Where each arm of a crop-spraying drone leaves the hub, the canopy has a slot whose edge stands 2 mm above the flat deck, and this part keeps mist and wash water out of that gap. Measured from the arm's fold axis, with x outward, the slot is 71 mm wide with a round inner end centred on x 0, and the deck ends at a corner on the arm's line, its two edges 292 mm from the hub's centre, which is at x −210. The corner itself is cut away by a slot for the arm, 45 mm wide, which runs outward from x −23. M4 button heads 7.6 mm across stand on the deck at x −14 and 86, y ±27.5; the canopy comes off for service, and 1,200 seals are needed a year.

The seal must fill a 2 mm gap without pushing the canopy up, so I use closed-cell EPDM sponge, 3 mm thick, squeezed by a third. It comes as self-adhesive sheet and is cut on a steel-rule die. Stuck to the deck, it stays there when the canopy lifts.

It is a U, 66 mm wide inside and 82 outside. The 8 mm band lies under the slot's edge, 35.5 mm from the arm's line, with 2.5 mm to spare inside and 5.5 outside. The open ends are cut parallel to the deck's edges and stop 2 mm short of them.

The two inboard screw heads reach 34.7 mm from the fold axis and so would press 1.7 mm into a plain inner edge. A screw driven with the seal in place would trap that sponge under its head and not clamp squarely on the deck. So the inner edge has two round notches, 8.4 mm across, centred on these screws at x −14, y ±27.5. They reach 35.1 mm from the fold axis, just short of the slot's edge, and leave 5.9 mm of band to seal.

The part in FreeCAD (millimetres):

```python
"""Canopy seal. x and y count from the arm's fold axis, z from the deck's top. It shuts the gap between the edge of the canopy's slot and the deck."""

import math

import FreeCAD as App
import Part
from FreeCAD import Vector

ARM_COUNT = 8
FOLD_R = 210
DECK_FLAT = 292
SEAL_INSIDE, SEAL_W, SEAL_T = 66, 8, 3  # round each arm's slot, squeezed to 2
NOTCHES, NOTCH_D = [(-14, -27.5), (-14, 27.5)], 8.4  # clear the inboard screws' heads, 7.6 across

r_in = SEAL_INSIDE / 2
r_out = r_in + SEAL_W

# the legs end on the deck's two flats that meet on the x axis
half_angle = math.pi / ARM_COUNT
x_in, x_out = [
    (DECK_FLAT - 2 - y * math.sin(half_angle)) / math.cos(half_angle) - FOLD_R
    for y in (r_in, r_out)
]

outer_arc = Part.Arc(Vector(0, r_out, 0), Vector(-r_out, 0, 0), Vector(0, -r_out, 0)).toShape()
lower_leg = Part.makePolygon([
    Vector(0, -r_out, 0),
    Vector(x_out, -r_out, 0),
    Vector(x_in, -r_in, 0),
    Vector(0, -r_in, 0),
])
inner_arc = Part.Arc(Vector(0, -r_in, 0), Vector(-r_in, 0, 0), Vector(0, r_in, 0)).toShape()
upper_leg = Part.makePolygon([
    Vector(0, r_in, 0),
    Vector(x_in, r_in, 0),
    Vector(x_out, r_out, 0),
    Vector(0, r_out, 0),
])
profile = Part.Wire([outer_arc] + lower_leg.Edges + [inner_arc] + upper_leg.Edges)
seal = Part.Face(profile).extrude(Vector(0, 0, SEAL_T))

for x, y in NOTCHES:
    seal = seal.cut(Part.makeCylinder(NOTCH_D / 2, SEAL_T + 2, Vector(x, y, -1)))

result = seal
Part.show(result)
```
